On a surgical robot's tool adapter, a four-armed marker star must stand 88 mm above a 6 mm thick plate, clear of a drill that moves below it. Design the post between the two. M4 screws hold it, one through the plate from below and one through the star from above. A camera reads the tool's position from the star, whose spheres lie up to 70 mm from the post, so it may not turn and must come back to the same angle. Expect knocks of about 10 N. Five posts are needed each year.

A plain round bar is enough here: 12 mm bright bar of 7075, faced to 88 mm, with all other work in its ends. A 10 N knock at the top bends it by only 0.03 mm.

Each end has an M4 thread 10 mm deep, and two holes for 2 mm dowels, since a single screw would let the star turn. The dowels are pressed in 5 mm and stand out 3 mm. They sit on an 8 mm circle, which leaves 1 mm of metal both toward the thread and toward the outside. With 0.03 mm of play in the mating holes, each end is held to about 0.2° either way. The two ends add up to 0.4°, or roughly 0.5 mm at a sphere 70 mm out, so the pins alone don't bring the star back to the same angle: once star or post has been off, that sphere can sit up to 1 mm from where it was. At every fitting, the first included, post and star must each be turned clockwise, seen from above, until the pins bear, and held there while the screw is tightened. The camera's calibration to the tool must then be checked before the drill is used, and done afresh if it is off. Both ends are tapped and reamed in one jig, so their pins line up.

The two pins of an end are alike. If they lay opposite each other, the star would also go on half a turn wrong, and the camera would then misplace the tool. So one pin at each end sits 20° round the circle from there, both toward the same side of the post. Half a turn wrong, the pins still find their holes, but the screw's hole lies 1.4 mm off the thread. Its 4.5 mm bore gives an M4 screw only 0.25 mm of room to each side, so the screw can't start. The same holds between post and plate. The designers of plate and star are asked to move one hole of each pair to match, from 270° to 250° on the 8 mm circle.

The part in CadQuery (millimetres):

```python
"""Star post."""

import math
import cadquery as cq

PIN_TIGHT = 0.02
LEAD = 0.3  # lead-in chamfer
THREAD_PITCH = {1.6: 0.35, 2: 0.4, 2.5: 0.45, 3: 0.5, 4: 0.7, 5: 0.8, 6: 1, 10: 1.5, 12: 1, 16: 1.5}
UP, DOWN = 1, -1
ADAPTER_T = 6
POST_OD = 12
STAR_Z = 98
STAR_BOSS = (16, 4)
STAR_PIN = 2
POST_PINS = 8
POST_PIN_ANGLES = (90, 250)  # 20 degrees off opposite: half a turn wrong, the screw misses its thread


def polar(radius, angle):
    return radius * math.cos(math.radians(angle)), radius * math.sin(math.radians(angle))


def drilled(body, points, z, way, diameter, depth):
    drills = cq.Workplane("XY", origin=(0, 0, z)).pushPoints(points).circle(diameter / 2).extrude(way * depth)
    return body.cut(drills)


def tapped(body, points, z, way, size, depth):
    """Threads at the major diameter; a blind one has its core drilled on past the tap."""
    body = drilled(body, points, z, way, size, depth)
    return drilled(body, points, z, way, size - THREAD_PITCH[size], depth + 2.5 * THREAD_PITCH[size])


POST_LENGTH = STAR_Z - STAR_BOSS[1] - ADAPTER_T


def make_star_post():
    post = cq.Workplane("XY").circle(POST_OD / 2).extrude(POST_LENGTH).edges("%CIRCLE").chamfer(LEAD)
    post_pins = [polar(POST_PINS / 2, a) for a in POST_PIN_ANGLES]
    for z, way_in in ((0, UP), (POST_LENGTH, DOWN)):
        post = tapped(post, [(0, 0)], z, way_in, 4, 10)
        post = drilled(post, post_pins, z, way_in, STAR_PIN - PIN_TIGHT, 5.4)
    return post


result = make_star_post()
```
